Wanted: the upright wall in the palm of a prosthetic hand, 600 a year. Points are (x, z) from the wrist face; y runs through the wall, whose back is at y = 4.5.
- It stands at z = 26 on the wrist plate, with M4 screws from below at x = ±12.5 and a 3 mm dowel at x = 6, all at y = 0. Motor leads rise at x = -6.45, y = -2.3.
- A 22 mm gear housing lies on the axis (-7.25, 48.5), from y = 0 backwards. The motor, 20 mm, draws out forwards. An M2 set screw from the -x side, at y = 0.9, holds it.
- The motor's cap has a 23.9 mm spigot, 1.5 long, and M2 screws at ±11, ±10.2 about that axis.
- A 7 × 8 mm bush sits at (10, 48.5).
- The pivot plate behind takes M3 screws at (-12.75, 61.7), (-1.75, 61.7) and (0, 30.5), and a 3 mm dowel at (8, 35).
- A finger root turns above z = 65.5.
- Load: 222 N along y at z = 127.

The gear housing and the bush must stay parallel and 17.25 mm apart, so I mill the wall from 6061-T6 plate and cut both seats and the dowel hole in one set-up.

- It is 9.5 mm thick, which holds the whole 8 mm bush. At the foot the push gives 222 × 101 = 22.4 N m. The foot is 39.5 mm wide, less 14 mm of holes, so it sees 22,400 / (25.5 × 9.5²/6) = 58 MPa.
- From the front, a 24 mm seat takes the cap's spigot, 4.3 mm deep, and a 22 mm bore carries on for the housing. The motor passes through both. Between seat and bush 1.75 mm of metal is left.
- The top ends at z = 65, half a millimetre under the finger root.
- The lead hole runs up from the foot into the cap's seat, so the leads stay inside.
- The front edges are rounded by 1 mm for the glove.

The model, in CadQuery:

```python
"""Frame."""

import math
import cadquery as cq


def polar(radius, angle, centre=(0, 0)):
    return centre[0] + radius * math.cos(math.radians(angle)), centre[1] + radius * math.sin(math.radians(angle))


def heading(a, b):
    return math.degrees(math.atan2(b[1] - a[1], b[0] - a[0]))


PITCH = {2: 0.4, 3: 0.5, 4: 0.7}  # ISO metric coarse
CLEAR = {2: 2.2, 3: 3.4, 4: 4.5}  # ISO 273 clearance holes
LEAD = 0.3  # lead-in chamfers
PIN_GRIP = 0.02  # interference of pressed pins, and the play of their free ends
OUTPUT_PINION, WHEEL = (0.5, 10, 0.15), (0.5, 59, -0.15)


def centres(a, b):
    return a[0] * (a[1] + b[1]) / 2


PINION_AT = (10, 48.5)
MOTOR_AT = polar(centres(OUTPUT_PINION, WHEEL), 180, PINION_AT)
WRIST_TOP = 26
FOOT_SCREWS, FOOT_DOWEL, FOOT_TAP = [(-12.5, 0), (12.5, 0)], (6, 0), 7.2  # (x, y)
WIRES_ASIDE = 0.8  # the motor's leads go down beside its axis, where their grommet clears the foot screw's head
WIRE_HOLE_D = 3
MOTOR_WIRES = (MOTOR_AT[0] + WIRES_ASIDE, -2.3)
FRAME_Y, FRAME_BACK_Y, FRAME_EDGE, FRAME_LEFT_X = -5, 4.5, 1, -21
FRAME_CORNERS = [(-16.7, WRIST_TOP, 0), (22.8, WRIST_TOP, 0), (22.8, 28, 3), (16, 43.3, 4), (16.9, 54.2, 6.5), (7.2, 55.3, 4), (6.5, 65, 4),
                 (-18.3, 65, 1.5), (FRAME_LEFT_X, 59, 4), (FRAME_LEFT_X, 36, 4), (-16.7, 31.5, 3.5)]
CAP_SEAT_D, CAP_SEAT_Y = 24, -0.7  # with the cap off and the flange's set screw out, the motor draws out through here
FRONT_SCREW_AT, FRONT_SCREW_Y, SPOT_D = (0, 30.5), 0.5, 6
BACK_SCREWS = [(MOTOR_AT[0] + x, 61.7) for x in (-5.5, 5.5)]
DOWEL_AT = (8, 35)
DOWEL_D = 3
FRAME_TAP = 6.5
DOWEL_HOLE = 4.6
WIRE_HOLE_DEEP = MOTOR_AT[1] - CAP_SEAT_D / 2 - WRIST_TOP + 0.5  # into the cap's seat
NEAR_BUSH = (4, 7, 8)  # bore, outside, length
CAP_SCREWS, CAP_TAP = [(x, z) for x in (-11, 11) for z in (-10.2, 10.2)], 4.8
CAP_SCREWS_AT = [(MOTOR_AT[0] + x, MOTOR_AT[1] + z) for x, z in CAP_SCREWS]
FLANGE_SCREW_Y = 0.9
HOUSING_D = 22


def across(y):
    """The workplane at station y; a sketch on it has the hand's x and z, and its normal points to -y."""
    return cq.Workplane("XZ", origin=(0, y, 0))


def along(at, y, way=1):
    """A place on the axis through at, with the piece's z along y (way -1: against it)."""
    return cq.Location(cq.Plane((at[0], y, at[1]), (1, 0, 0), (0, way, 0)))


def cornered(outline, corners):
    """A closed outline through (x, y, corner radius), from a first corner that is sharp."""
    outline = outline.moveTo(*corners[0][:2])
    for before, (x, y, radius), after in zip(corners, corners[1:], corners[2:] + corners[:1]):
        if not radius:
            outline = outline.lineTo(x, y)
            continue
        coming = heading(before, (x, y))
        turn = (heading((x, y), after) - coming + 180) % 360 - 180
        side = math.copysign(90, turn)
        centre = polar(radius, coming + side, polar(-radius * abs(math.tan(math.radians(turn / 2))), coming, (x, y)))
        start, middle, end = [polar(radius, coming - side + turn * part, centre) for part in (0, 0.5, 1)]
        outline = outline.lineTo(*start).threePointArc(middle, end)
    return outline.close()


def turned(profile):
    """A turned piece, from its half section revolved about z."""
    return cq.Workplane("XZ").polyline(profile).close().revolve(360, (0, 0, 0), (0, 1, 0)).val()


def drilled(diameter, depth, lead=0):
    """What a drill removes from z = 0 down to the depth, with its point."""
    mouth = [(diameter / 2 + lead, 0), (diameter / 2, -lead)] if lead else [(diameter / 2, 0)]
    return turned([(0, 0), *mouth, (diameter / 2, -depth), (0, -depth - 0.18 * diameter)])


def tap_drill(size, depth):
    """Diameter and depth of the hole under a thread of that depth."""
    return size - PITCH[size], depth + 2 * PITCH[size]


def tapped(size, depth):
    """A blind thread from z = 0 down to the depth, and the drilled hole under it."""
    core, deep = tap_drill(size, depth)
    return turned([(0, 0), (size / 2, 0), (size / 2, -depth), (core / 2, -depth), (core / 2, -deep), (0, -deep - 0.18 * core)])


def placed(tool, *places):
    """The tool at each place."""
    return cq.Workplane("XY").newObject([tool.moved(place) for place in places])


def from_front(y, *points):
    return [along(at, y, way=-1) for at in points]


def from_back(y, *points):
    return [along(at, y) for at in points]


def from_below(z, *points):
    return [cq.Location(cq.Plane((*at, z), (1, 0, 0), (0, 0, -1))) for at in points]


FLANGE_SCREW_PLACE = cq.Location(cq.Plane((FRAME_LEFT_X, FLANGE_SCREW_Y, MOTOR_AT[1]), (0, 1, 0), (-1, 0, 0)))

frame = (
    cornered(across(FRAME_BACK_Y), FRAME_CORNERS)
    .extrude(FRAME_BACK_Y - FRAME_Y)
    .faces("<Y").edges("not <Z").fillet(FRAME_EDGE)
)
for diameter, start, end in ((CAP_SEAT_D, FRAME_Y, CAP_SEAT_Y), (HOUSING_D, CAP_SEAT_Y, FRAME_BACK_Y)):
    frame = frame.cut(across(end).moveTo(*MOTOR_AT).circle(diameter / 2).extrude(end - start))

frame = (
    frame
    .cut(across(FRONT_SCREW_Y).moveTo(*FRONT_SCREW_AT).circle(SPOT_D / 2).extrude(FRONT_SCREW_Y - FRAME_Y))
    .cut(placed(drilled(CLEAR[3], 10), *from_front(FRAME_Y, FRONT_SCREW_AT)))
    .cut(placed(tapped(2, CAP_TAP), *from_front(FRAME_Y, *CAP_SCREWS_AT)))
    .cut(placed(drilled(NEAR_BUSH[1], 10, LEAD), *from_back(FRAME_BACK_Y, PINION_AT)))
    .cut(placed(tapped(3, FRAME_TAP), *from_back(FRAME_BACK_Y, *BACK_SCREWS)))
    .cut(placed(drilled(DOWEL_D + PIN_GRIP, DOWEL_HOLE, LEAD), *from_back(FRAME_BACK_Y, DOWEL_AT)))
    .cut(placed(drilled(DOWEL_D - PIN_GRIP, DOWEL_HOLE, LEAD), *from_below(WRIST_TOP, FOOT_DOWEL)))
    .cut(placed(tapped(4, FOOT_TAP), *from_below(WRIST_TOP, *FOOT_SCREWS)))
    .cut(placed(drilled(WIRE_HOLE_D, WIRE_HOLE_DEEP), *from_below(WRIST_TOP, MOTOR_WIRES)))
    .cut(placed(drilled(2, 4), FLANGE_SCREW_PLACE))
    .faces(">Y").edges(cq.selectors.RadiusNthSelector(-1)).chamfer(LEAD)
)

result = frame
```
